We need the upper plate of a six-legged robot's body, 400 a year, for dry rooms. Datum: body centre, front at −y, mm.

Six hip servos hang under it, axes at (±93, 0) and (±60, ±118), the corner ones pointing out at 45°. Each has a 12.6 boss, 1.5 high, round its axis and M2 threads inboard: 21.5 back at ±7, and 27.5 back on centre. Finished legs must slide in from outside. A leg loads the plate with 35 N in its plane.

Body walls below: M3 at (±50, ±45.5), (±50, ±74.5), (±17, ±100.5). On top:
- computer, M2.5 at x −22 and 36, y −17 and 69
- its guard, M3 at (±46.2, −27.8), (±46.2, 85.8), (51.4, 29)
- neck at (0, −68), two M2 at x ±6.5, and its centre screw, driven from below
- sensors, M2.5 at (±46.2, −85.8)

A bundle of leads passes down near (6, −37).

Everything this plate meets is flat and its load lies in its plane, so a laser-cut blank of 1.5 mm 5052-H32 does it, without bends. The thickness equals the height of the servos' bosses.

The outline is a waist 112 mm wide with six lobes, each 21 mm wide. A lobe ends in an open seat 13 mm wide, 0.2 mm a side over the boss, so a leg slides in and finds its axis before its three screws go in. The seat's mouth has 0.8 mm radii as a lead-in.

The guard's and the computer's holes are 4.2 mm for clinch nuts pressed in from below, because nobody can hold a loose nut there once the body is closed. All other screw holes are clearance holes. A 5 mm hole under the neck admits the screwdriver, and a 36 × 14 mm slot takes the leads in a grommet.

CAD program (FreeCAD, mm):

```python
"""Top deck."""

from math import cos, radians

import FreeCAD as App
import Part
from FreeCAD import Vector

SHEET = 1.5
M2, M2_5, M3 = 2, 2.5, 3
CLEAR = {M2: 2.4, M2_5: 2.9, M3: 3.4}
CLINCH_HOLE = 4.2
BOSS_HOLE = 13
FRONT_HOLES = [(-21.5, -7), (-21.5, 7), (-27.5, 0)]
CORNER_HIP, MIDDLE_HIP, CORNER_ANGLE = (60, 118), 93, 45
DECK_X, DECK_Y, LOBE_W, LOBE_ROOT, LOBE_NECK = 56, 108, 21, 34, 80
WALL_Y = 60
WALL_SCREW_X = 50
WALL_SCREW_PITCH = 29
END_SCREW_Y = 100.5
END_SCREW_PITCH = 34
WIRE_SLOT = (36, 14)
WIRE_SLOT_AT = (6, -37)
COMPUTER_Y = 29
COMPUTER_HOLES = [(x, y) for x in (-22, 36) for y in (-46, 40)]
GUARD_TOP, WING_RISE, LEG_LEAN = 34.5, 18, 2
MIDDLE_WING = (22, 42, 19)  # root from the centre, width there, length
CORNER_WING = (40, 26, 17)
CORNER_WING_ANGLE, CORNER_WING_OFFSET, GUARD_SCREW_OUT = 28, 28.5, 4.2
MICRO_HORN_PITCH = 13
PAN_Y = -68
PAN_ACCESS = 5
LEGS = {  # hip axis, the way the leg points
    "left front": (CORNER_HIP[0], -CORNER_HIP[1], -CORNER_ANGLE),
    "left middle": (MIDDLE_HIP, 0, 0),
    "left rear": (*CORNER_HIP, CORNER_ANGLE),
    "right front": (-CORNER_HIP[0], -CORNER_HIP[1], CORNER_ANGLE - 180),
    "right middle": (-MIDDLE_HIP, 0, 180),
    "right rear": (-CORNER_HIP[0], CORNER_HIP[1], 180 - CORNER_ANGLE),
}


def pos(x, y, z=0):
    return App.Placement(Vector(x, y, z), App.Rotation())


def rot(axis, angle):
    return App.Placement(Vector(0, 0, 0), App.Rotation(axis, angle))


def folded(edge, angle, thick=SHEET):
    """The place of the panel beyond a bend at this edge; a positive angle folds toward +z."""
    centre = 2 * thick if angle > 0 else -thick
    return edge * pos(0, 0, centre) * rot(Vector(0, 1, 0), -angle) * pos(0, 0, -centre)


def both_sides(half):
    """An outline from its half at +x, listed from the top down."""
    return [(-x, y) for x, y in half] + half[::-1]


def grid(pitch_x, pitch_y, x=0, y=0):
    return [(x + i * pitch_x / 2, y + j * pitch_y / 2) for i in (-1, 1) for j in (-1, 1)]


def xy(place):
    return place.Base.x, place.Base.y


def pins(places, diameter):
    """Cylinders through the sheet, to cut holes with."""
    return [Part.makeCylinder(diameter / 2, SHEET, Vector(x, y, 0)) for x, y in places]


Z_AXIS = Vector(0, 0, 1)
HIPS = {leg: pos(x, y) * rot(Z_AXIS, way) for leg, (x, y, way) in LEGS.items()}
WALL_HOLES = [p for j in (-1, 1) for p in grid(2 * WALL_SCREW_X, WALL_SCREW_PITCH, 0, j * WALL_Y)]
END_HOLES = grid(END_SCREW_PITCH, 2 * END_SCREW_Y)
FRAME_HOLES = WALL_HOLES + END_HOLES
COMPUTER_NUTS = [(x, COMPUTER_Y + y) for x, y in COMPUTER_HOLES]
MICRO_HORN_HOLES = [(side * MICRO_HORN_PITCH / 2, 0) for side in (-1, 1)]
GUARD_PLATE = pos(0, 0, GUARD_TOP - SHEET)
WINGS = [(rot(Z_AXIS, way), MIDDLE_WING) for way in (0, 180)] + [
    (rot(Z_AXIS, way + side * CORNER_WING_ANGLE) * pos(0, side * CORNER_WING_OFFSET), CORNER_WING) for way in (0, 180) for side in (-1, 1)]
PORT_WING = WINGS[1]  # its leg ends at the shoulder, over the computer's sockets
LEGGED_WINGS = [wing for wing in WINGS if wing is not PORT_WING]


def guard_leg(way, wing):
    """The length of the guard's leg under a wing, and the place of its foot."""
    top = folded(folded(GUARD_PLATE * way * pos(wing[0], 0), WING_RISE) * pos(wing[2], 0), LEG_LEAN - 90 - WING_RISE)
    length = folded(top, 90 - LEG_LEAN).Base.z / cos(radians(LEG_LEAN))
    return length, folded(top * pos(length, 0), 90 - LEG_LEAN)


GUARD_HOLES = [xy(pos(0, COMPUTER_Y) * guard_leg(*w)[1] * pos(GUARD_SCREW_OUT, 0)) for w in LEGGED_WINGS]
ACCESSORY_HOLES = [(x, -y) for x, y in GUARD_HOLES if y > 2 * COMPUTER_Y]


def boss_seat():
    """The open seat of a boss at the origin, with its mouth toward +x."""
    r = BOSS_HOLE / 2
    back = Part.Arc(Vector(0, r, 0), Vector(-r, 0, 0), Vector(0, -r, 0)).toShape()
    mouth = Part.makePolygon([Vector(0, -r, 0), Vector(LOBE_W, -r, 0), Vector(LOBE_W, r, 0), Vector(0, r, 0)])
    return Part.Face(Part.Wire([back] + mouth.Edges)).extrude(Vector(0, 0, SHEET))


def wire_slot():
    length, width = WIRE_SLOT
    r, end = width / 2, (length - width) / 2
    a, b, c, d = Vector(-end, -r, 0), Vector(end, -r, 0), Vector(end, r, 0), Vector(-end, r, 0)
    wire = Part.Wire([
        Part.LineSegment(a, b).toShape(),
        Part.Arc(b, Vector(end + r, 0, 0), c).toShape(),
        Part.LineSegment(c, d).toShape(),
        Part.Arc(d, Vector(-end - r, 0, 0), a).toShape(),
    ])
    slot = Part.Face(wire).extrude(Vector(0, 0, SHEET))
    return slot.translated(Vector(*WIRE_SLOT_AT, 0))


def deck_outline():
    """A waist with six lobes; each has an open seat that a servo's boss slides into"""
    corner, half = HIPS["left rear"], LOBE_W / 2
    tips = [xy(corner * pos(half, side * half)) for side in (1, -1)]
    quarter = [(tips[0][0] - tips[0][1] + DECK_Y, DECK_Y), *tips, (DECK_X, tips[1][1] - tips[1][0] + DECK_X), (DECK_X, LOBE_ROOT), (LOBE_NECK, half), (MIDDLE_HIP + half, half)]
    points = [Vector(x, y, 0) for x, y in both_sides(quarter + [(x, -y) for x, y in quarter[::-1]])]
    deck = Part.Face(Part.makePolygon(points + points[:1])).extrude(Vector(0, 0, SHEET))
    deck = deck.makeFillet(3, [e for e in deck.Edges if e.BoundBox.ZLength > SHEET / 2])

    seat = boss_seat()
    deck = deck.cut([seat.transformed(hip.toMatrix()) for hip in HIPS.values()])
    mouths = [(hip * pos(half, side * BOSS_HOLE / 2, SHEET / 2)).Base for hip in HIPS.values() for side in (-1, 1)]
    deck = deck.makeFillet(0.8, [
        e for e in deck.Edges
        if e.BoundBox.ZLength > SHEET / 2 and any(e.CenterOfMass.distanceToPoint(mouth) < 0.01 for mouth in mouths)])
    return deck.cut(pins(FRAME_HOLES, CLEAR[M3]))


deck = deck_outline().cut(
    pins([xy(hip * pos(*p)) for hip in HIPS.values() for p in FRONT_HOLES], CLEAR[M2])
    + pins(ACCESSORY_HOLES, CLEAR[M2_5])
    + pins(GUARD_HOLES + COMPUTER_NUTS, CLINCH_HOLE)
    + pins([(0, PAN_Y)], PAN_ACCESS)
    + pins([(x, PAN_Y + y) for x, y in MICRO_HORN_HOLES], CLEAR[M2])
    + [wire_slot()])

result = deck
Part.show(result)
```
